A pickup's ride height is set by moving the lower seat of its front spring up and down the damper body. Please design that seat.

The body is threaded M52 x 1.5. Datum is the face the spring stands on. At the highest setting the body's full thread ends 10 mm above it. The spring is 98 mm outside, of 15 mm wire, with a 68 mm bore and a flat ground end; it must stay centred. It presses with up to 15 kN.

A fitter turns the seat with a hook spanner against 3.7 kN of spring force, on the truck. Afterwards it must not creep round from vibration. There is a 110 mm circle free around the body. Salt, mud and stones reach it. 12,000 needed each year.

Load here is modest for the size, so 6061-T6 aluminium does the job and saves weight. The perch is turned, milled, drilled, tapped and anodised against salt.

The flange is 91 mm across and 11 mm thick. It reaches 4 mm past the coil's centre line at 83 mm. A 66 mm hub rises 13 mm inside the spring with 1 mm of play a side; it centres the coil and lengthens the thread. At the highest setting 21 mm is still engaged, and 15 kN shears the thread at about 9 MPa.

Six rounded notches, 8 mm wide and 4 mm deep, give the spanner a fresh hold every 60°.

The thread's lead angle is only half a degree, so the spring cannot turn the perch. Against vibration one radial M5 set screw is enough; it has a brass tip, since bare steel would bruise the body's thread. Its hole lies midway between two notches, where the rim is whole.

The model, in CadQuery:

```python
"""Perch. Its origin is the centre of the flange's underside; the spring stands on the face 11 mm above."""

import cadquery as cq

edge = 0.5
thread_d = 52
perch_d = 91
perch_t = 11
perch_hub_d = 66
perch_hub_h = 13
notches, notch_w, notch_depth, notch_r = 6, 8, 4, 2.2
lock_d = 5

r, hub, top = perch_d / 2, perch_hub_d / 2, perch_t + perch_hub_h
perch = (
    cq.Workplane("XZ")
    .polyline([
        (thread_d / 2, 0), (r - edge, 0), (r, edge), (r, perch_t - edge), (r - edge, perch_t), (hub, perch_t),
        (hub, top - 1.5), (hub - 1.5, top), (thread_d / 2, top)])
    .close()
    .revolve(360, (0, 0, 0), (0, 1, 0))
)

# for a hook spanner
notch = cq.Workplane("XY").rect(2 * notch_depth, notch_w).extrude(perch_t).edges("|Z").fillet(notch_r)
perch = perch.cut(
    cq.Workplane("XY")
    .polarArray(r, 180 / notches, 360, notches)
    .eachpoint(lambda loc: notch.val().moved(loc))
)

perch = perch.cut(cq.Workplane("YZ").center(0, perch_t / 2).circle(lock_d / 2).extrude(r))

result = perch
```
